A pressure sensor on a flight controller needs a breathing cover over its port, and the cover needs something to stand on. Design that support. The sensor is 2 × 2.5 mm in plan and 0.95 mm high, soldered to a flat board; its port is in its top face. The cover is a soft porous pad, laid on by hand. No glue may reach the port, and the support must not press on the sensor. Another circuit board hangs 4.9 mm above this one, with a screw head 1.2 mm high under it, right over the sensor's surroundings. The pad has to fit below that too. The craft is light and vibrates, and no screw or clip can go here. 60,000 a year.

With no room for a clip, the support has to stick to both the board and the pad. I cut it from foam strip with adhesive on both faces, window and outline in one stroke.

The strip is 1 mm thick, just above the 0.95 mm sensor, so the collar carries the pad. Solder under the sensor and the strip's own tolerance can use up that 0.05 mm. The soft pad then touches the port's face lightly, but it breathes and has no glue there. The window is 2.5 × 3 mm, which leaves 0.25 mm at the sensor's sides and, with the window's 0.5 mm corner radius, 0.15 mm at its corners for placing by hand and keeps the adhesive off its top. Outside it measures 5.5 × 6 mm, so there is a 1.5 mm band all round to stick to. Rounded corners, 0.8 mm outside, are less apt to lift. It leaves 2.7 mm of height for the pad under the screw head.

The model, in build123d:

```python
"""Foam collar. Adhesive on both faces; it carries the pad over the barometer, so that no glue covers the port."""

from build123d import *

FOAM = (5.5, 6)
FOAM_CORNER = 0.8
COLLAR_T = 1
COLLAR_WINDOW = (2.5, 3, 0.5)

with BuildPart() as collar:
    with BuildSketch():
        RectangleRounded(*FOAM, FOAM_CORNER)
        RectangleRounded(*COLLAR_WINDOW, mode=Mode.SUBTRACT)
    extrude(amount=COLLAR_T)

result = collar.part
```
